Design the seal between a small outdoor control housing and its hinged door. It stays on the door.

Datum: the centre of the housing's rim. The rim is a rectangle of 2 mm sheet, 190 x 200 mm outside, with its edge facing the door. Shut, door and rim are 3.3 mm apart. Folding and hinge play can shift the rim by up to 3 mm sideways against the door, and the gap varies by a few tenths. The door's inside is flat over 198 mm of width and 208 mm of height round the same centre; beyond that, on three sides, its bends begin. The controls need the middle 170 x 180 mm free.

One light cam lock pulls the door shut, so the seal has to be soft. Splashing water to IP44, -20 to 70 °C, opened about once a week. Count on 1,500 a year.

A single lock and a folded rim call for soft foam with travel in hand. I choose closed-cell EPDM, which stands sun and frost, with an adhesive back.

It is 5 mm thick. At a gap of 3.3 mm it is squeezed by 1.7 mm, or 34 %. If the door gives by half a millimetre, 24 % is left, still enough to stop splashes.

The band is 10 mm wide, and the rim's 2 mm edge runs along its middle. That leaves 4 mm on each side, more than the 3 mm by which the rim can stray.

Outside it measures 198 x 208 mm and fills the flat of the door up to the bends, so it also places itself when stuck in. Inside, 178 x 188 mm stay free for the controls.

It is cut in one piece on a steel-rule die, with no joint to leak. The corners are rounded to 3 mm, inside and outside.

The model, in CadQuery:

```python
"""Controller gasket, drawn unsqueezed.

The origin is the middle of the face toward the housing, 1.7 mm inside the rim's edge with the door shut; z points to the door.
"""

import cadquery as cq

SHEET = 2
CASE_W = 190
CASE_H = 200
LID_SEAL_T, LID_SEAL_W, LID_SEAL_R = 5, 10, 3
LID_SEAL = (CASE_W - SHEET + LID_SEAL_W, CASE_H - SHEET + LID_SEAL_W)  # the case's rim runs along its middle

opening = (
    cq.Workplane("XY")
    .rect(*[size - 2 * LID_SEAL_W for size in LID_SEAL])
    .extrude(LID_SEAL_T)
    .edges("|Z")
    .fillet(LID_SEAL_R)
)

gasket = (
    cq.Workplane("XY")
    .rect(*LID_SEAL)
    .extrude(LID_SEAL_T)
    .edges("|Z")
    .fillet(LID_SEAL_R)
    .cut(opening)
)

result = gasket
```
